This block forms the outsides of two nylon housings. Datum: press axis at the parting, z into the block.

- Housings at (10, ±47): 40 x 60 x 47 mm, shrinkage included, corner radius 9, roof edge 3, draft 1 degree, wall 2.
- Pocket x -35 to 60, y ±105, 56 deep, corner radius 10.5; the block stands 1 proud. M8 screws from above at (±22, ±93).
- Sprue bush 20 mm at the centre. A 6 mm runner in the other half ends at y ±15.5.
- Side cores enter from x -35 at y ±47: 30 wide at the parting, 16 high, sides leaning in 5 degrees, top corners 2.
- Vent blades 3 mm thick at x 18.5, |y| 69 to 81, full height, with 4 mm lugs outwards at the top. They release air at the parting.
- Water through the pocket floor at (-22, ±30).
- 800 kN clamp, 60 MPa melt, 90 °C.
- 20 a year.

Polish and pressure call for tool steel. P20 is bought hard enough to use as milled, which avoids distortion in deep cavities. At 57 mm thick the block keeps 10 mm over the housings' roofs.

A 7 mm water loop runs round both cavities at mid-height, 8.5 mm from their long sides at the rim. It is made of five straight drillings with threaded mouths for plugs, and clears the side cores' passages by 8.5 mm.

The gates are cut here: 2 mm wide and 1.2 mm deep, 60% of the wall, so they freeze before the housing and break off easily.

At each blade a vent leads out along the parting. It is 0.02 mm deep for 3 mm, too thin for nylon, then 0.5 mm deep to the edge. Round pockets at the top take the blades' lugs, which the plate above traps.

CAD program (build123d, mm):

```python
"""Cavity insert."""

from math import radians, tan
from build123d import *

METRIC = {5: (0.8, 4.2, 5.5, 10), 6: (1, 5, 6.6, 11), 8: (1.25, 6.8, 9, 14), 12: (1.75, 10.2, 13.5, 20), 16: (2, 14, 17.5, 26)}
THREAD = {5: 9, 6: 11, 8: 14, 12: 22}  # blind thread depths
PLAY = 0.03
SPRUE_SHANK = 20
INSERT_W = 95
INSERT_L = 210
INSERT_X = 12.5
INSERT_R = 11
CAVITY_T = 57
LEAD_IN = 1.5
PART_W, PART_L, CORE_H, PART_R, PART_EDGE, WALL, DRAFT = 40, 60, 45, 9, 3, 2, 1
PART_X, PART_Y = 10, 47
GATE_W, GATE_DEPTH, GATE_L = 2, 1.2, 12
VENT_W, VENT_DEPTH, VENT_LAND, VENT_RELIEF = 6, 0.02, 3, 0.5
VENT_X = 18.5  # where the melt meets itself, on the end wall far from the gate
BLADE_T = 3
BLADE_IN = 22
BLADE_OUT = 34
BLADE_R = 0.15
BLADE_LUG = 4
SIDE_W = 30
SIDE_H = 16
SIDE_TAPER = 5
SIDE_R = 2
CAVITY_PORT_Y = 30
WATER_D = 7
PLUG_D = 8
PLUG_L = 8
PLUG_SUNK, PLUG_SPARE = 2, 3  # room before and behind a taper plug
PLUG_MOUTH = (9, 4.5)
LOOP_IN = -22
LOOP_OUT = 42
LOOP_Y = 88
CAVITY_LOOP_Z = 28


def corners(x, y):
    return [(-x, -y), (x, -y), (x, y), (-x, y)]


def pair(x, y):
    return [(x, -y), (x, y)]


PARTS, INSERT_SCREWS = pair(PART_X, PART_Y), corners(22, 93)
CENTRE = [(0, 0)]
PART_H = CORE_H + WALL
PLUG_DEPTH = PLUG_SUNK + PLUG_L + PLUG_SPARE
FRONT, FAR = INSERT_X - INSERT_W / 2, INSERT_X + INSERT_W / 2  # the inserts' sides; the slide shuts on the first
BLADE_SLOTS, BLADE_LUGS = pair(VENT_X, PART_Y + (BLADE_IN + BLADE_OUT) / 2), pair(VENT_X, PART_Y + BLADE_OUT + 1)
INSERT_OUTLINE = ((INSERT_X, 0), INSERT_W - PLAY, INSERT_L - PLAY, INSERT_R)
DOWN = (0, 0, -1)
LEFT = (-1, 0, 0)
BACK = (0, 1, 0)
FORE = (0, -1, 0)
STAND = (Align.CENTER, Align.CENTER, Align.MIN)
CAVITY_WAYS = [((LOOP_IN, -INSERT_L / 2, CAVITY_LOOP_Z), BACK, INSERT_L / 2 - CAVITY_PORT_Y + WATER_D / 2),
               ((LOOP_IN, INSERT_L / 2, CAVITY_LOOP_Z), FORE, INSERT_L / 2 - CAVITY_PORT_Y + WATER_D / 2),
               ((LOOP_OUT, INSERT_L / 2, CAVITY_LOOP_Z), FORE, INSERT_L / 2 + LOOP_Y + WATER_D / 2),
               *[((x, y, CAVITY_LOOP_Z), LEFT, FAR - LOOP_IN + WATER_D / 2) for x, y in pair(FAR, LOOP_Y)]]


def at(z, points):
    return [(x, y, z) for x, y in points]


def facing(point, way):
    return Plane(point, z_dir=way).location


def holes(mouths, way, *steps):
    """Stepped holes; each step is a diameter and its depth from the mouth."""
    with Locations(*[facing(mouth, way) for mouth in mouths]):
        for d, depth in steps:
            Cylinder(d / 2, depth, align=STAND, mode=Mode.SUBTRACT)


def drill_depth(m, depths=THREAD):
    return depths[m] + 2 * METRIC[m][0]


def tapped(mouths, way, m, depths=THREAD):
    holes(mouths, way, (m, depths[m]), (METRIC[m][1], drill_depth(m, depths)))


def chamfered(mouths, way, d, depth, size):
    holes(mouths, way, (d, depth))
    with Locations(*[facing(mouth, way) for mouth in mouths]):
        Cone(d / 2 + size, d / 2, size, align=STAND, mode=Mode.SUBTRACT)


def waterways(ways):
    for mouth, way, depth in ways:
        holes([mouth], way, (WATER_D, depth), (PLUG_D, PLUG_DEPTH), PLUG_MOUTH)


def prism(centre, width, length, radius, z, height):
    with BuildPart() as body:
        with BuildSketch(Plane.XY.offset(z)), Locations(centre):
            RectangleRounded(width, length, radius)
        extrude(amount=height)
    return body.part


def pocket(*sizes):
    add(prism(*sizes), mode=Mode.SUBTRACT)


def housing_form(inset, height):
    with BuildPart() as form:
        with BuildSketch():
            RectangleRounded(PART_W - 2 * inset, PART_L - 2 * inset, PART_R - inset)
        extrude(amount=height, taper=DRAFT)
        fillet(form.edges().group_by(Axis.Z)[-1], PART_EDGE - inset)
    return form.part


def gate_form():
    with BuildPart() as form:
        with BuildSketch(), Locations(*pair(0, PART_Y - PART_L / 2)):
            SlotOverall(GATE_L, GATE_W, rotation=90)
        extrude(amount=GATE_DEPTH)
    return form.part


SIDE_SECTION = [(-SIDE_W / 2, 0), (SIDE_W / 2, 0), (SIDE_W / 2 - SIDE_H * tan(radians(SIDE_TAPER)), SIDE_H),
                (SIDE_H * tan(radians(SIDE_TAPER)) - SIDE_W / 2, SIDE_H)]
SIDE_L = PART_X - PART_W / 2 - FRONT
VENT_L = INSERT_L / 2 - PART_Y - PART_L / 2


def side_section():
    with BuildSketch() as section:
        Polygon(*SIDE_SECTION, align=None)
        fillet(section.vertices().group_by(Axis.Y)[-1], SIDE_R)
    return section.sketch


with BuildPart() as insert:
    add(prism(*INSERT_OUTLINE, 0, CAVITY_T))
    chamfer(insert.edges().group_by(Axis.Z)[-1], LEAD_IN)
    with Locations(*PARTS):
        add(housing_form(0, PART_H), mode=Mode.SUBTRACT)
    with BuildSketch(Plane.YZ.offset(FRONT)), Locations((-PART_Y, 0), (PART_Y, 0)):  # shut-offs for the side cores
        add(side_section())
    extrude(amount=SIDE_L + WALL, mode=Mode.SUBTRACT)
    add(gate_form(), mode=Mode.SUBTRACT)
    for length, depth in ((VENT_L + VENT_W, VENT_DEPTH), (VENT_L - VENT_LAND, VENT_RELIEF)):
        with BuildSketch(), Locations(*pair(VENT_X, INSERT_L / 2)):
            SlotOverall(2 * length, VENT_W, rotation=90)
        extrude(amount=depth, mode=Mode.SUBTRACT)
    for centre in BLADE_SLOTS:
        pocket(centre, BLADE_T, BLADE_OUT - BLADE_IN, BLADE_R, 0, CAVITY_T)
    holes(at(CAVITY_T, BLADE_LUGS), DOWN, (2 * BLADE_LUG, BLADE_LUG))
    chamfered(at(CAVITY_T, CENTRE), DOWN, SPRUE_SHANK, CAVITY_T, LEAD_IN)
    tapped(at(CAVITY_T, INSERT_SCREWS), DOWN, 8)
    holes(at(CAVITY_T, pair(LOOP_IN, CAVITY_PORT_Y)), DOWN, (WATER_D, CAVITY_T - CAVITY_LOOP_Z + WATER_D / 2))
    waterways(CAVITY_WAYS)

result = insert.part
```
